Power electronics are put together on a bench and then slid into a vehicle's side bay as one unit. This part carries them and passes their heat to the bay's floor.

Datum: the centre of four M6 threads in the floor, 400 × 216 mm apart; x to the right, y inward.
- Free floor: x -355 to 380, y -127 to 285.
- Doorway in front of it: x -360 to 360, less 4 mm at each side once its rubber seal is on.
- Thirteen boxes, 7.4 kg in all, each on two M5 × 8 screws in line with y, through 3 mm ears. Centres (x, y) and screw pitch:
  - drives (84, 0), (150, 0), (260, 0), (326, 0): 146
  - fuse block (20, 0): 176; minus block (205, 0): 116
  - contactors (-120, 40), (-50, -60): 76
  - main fuse (-185, 0): 106; regulator (-252, 0): 196
  - relay (-50, 40): 66; resistor (-120, -60): 56
  - brake unit (-315, 47): 126
- 40 a year.

Heat has to go down into the floor, so the part is a plain flat plate that touches it all over, with no feet or folded edges. S235 conducts well enough through a short path and takes threads.

At 6 mm thick, the plate gives an M5 × 8 screw all the 5 mm that it reaches below a 3 mm ear. No screw end comes out underneath to hold the plate off the floor. There are 26 such threads, two for each box.

The outline is 700 × 240 mm with 8 mm corners. It holds every box. In its place it has 10 mm to the bay's left end, but only 5 mm to the line of the doorway's right edge, and 1 mm to that of the seal. Slid in 4 mm further left, it clears them all by at least 5 mm. Four 6.6 mm holes take the M6 screws.

The plate is laser-cut, tapped in a jig and zinc plated.

The model, in CadQuery:

```python
"""Drive plate. Lies on the bay's floor, which takes the drives' heat.

The brief's datum is at x = -260, y = -670 here; the plate's underside is at z = 0.
"""

import math
import cadquery as cq

DOOR_X = (-620, 100)
BAY_MID = sum(DOOR_X) / 2
FLOOR_SCREWS = [(BAY_MID + x, y) for x in (200, -200) for y in (-778, -562)]  # hold the plate down on the bay's floor
DRIVE_PLATE, DRIVE_Y = (700, 240), -670
PLATE_AT = (-255, 195)
CONTROL_T = 6
EAR = 15
# a bought box: length, width, height
SERVO_DRIVE = (130, 46, 110)
FUSE_BLOCK = (160, 64, 55)
MINUS_BLOCK = (100, 40, 45)
CONTACTOR = (60, 60, 70)
FUSE = (90, 44, 40)
SHUNT = (180, 64, 60)
PRECHARGE = (40, 36, 28)
PRECHARGE_RELAY = (50, 40, 45)
BRAKE_RELEASE = (110, 44, 45)
DRIVE_UNITS = {  # piece: its unit, and the x, y and turn of each copy on the drive plate
    "Servo drive": (SERVO_DRIVE, [(x, DRIVE_Y, 90) for x in (-176, -110, 0, 66)]),
    "Fuse block": (FUSE_BLOCK, [(-240, DRIVE_Y, -90)]),
    "Minus block": (MINUS_BLOCK, [(-55, DRIVE_Y, -90)]),
    "Contactor": (CONTACTOR, [(-380, -630, 90), (-310, -730, 90)]),
    "Main fuse": (FUSE, [(-445, DRIVE_Y, 90)]),
    "Shunt regulator": (SHUNT, [(-512, DRIVE_Y, 90)]),
    "Precharge relay": (PRECHARGE_RELAY, [(-310, -630, 90)]),
    "Precharge resistor": (PRECHARGE, [(-380, -730, 90)]),
    "Brake release": (BRAKE_RELEASE, [(-575, -623, 90)]),
}
CLEAR = {3: 3.4, 4: 4.5, 5: 5.5, 6: 6.6, 8: 9, 10: 11, 12: 13.5, 14: 15.5, 16: 17.5, 20: 22, 24: 26}  # ISO 273 medium


def polar(r, angle):
    return r * math.cos(math.radians(angle)), r * math.sin(math.radians(angle))


def bolt_circle(d, count, start=0):
    return [polar(d / 2, start + 360 * k / count) for k in range(count)]


def ear_holes(unit, x=0, y=0, turn=0):
    length, width, height = unit
    return [(x + dx, y + dy) for dx, dy in bolt_circle(length + EAR + 1, 2, turn)]


plate = (
    cq.Workplane("XY")
    .moveTo(PLATE_AT[0], DRIVE_Y)
    .rect(*DRIVE_PLATE)
    .extrude(CONTROL_T)
    .edges("|Z")
    .fillet(8)
)
for spots, d in (([p for unit, spots in DRIVE_UNITS.values() for spot in spots for p in ear_holes(unit, *spot)], 5), (FLOOR_SCREWS, CLEAR[6])):
    plate = plate.cut(cq.Workplane("XY").pushPoints(spots).circle(d / 2).extrude(CONTROL_T))

result = plate
```
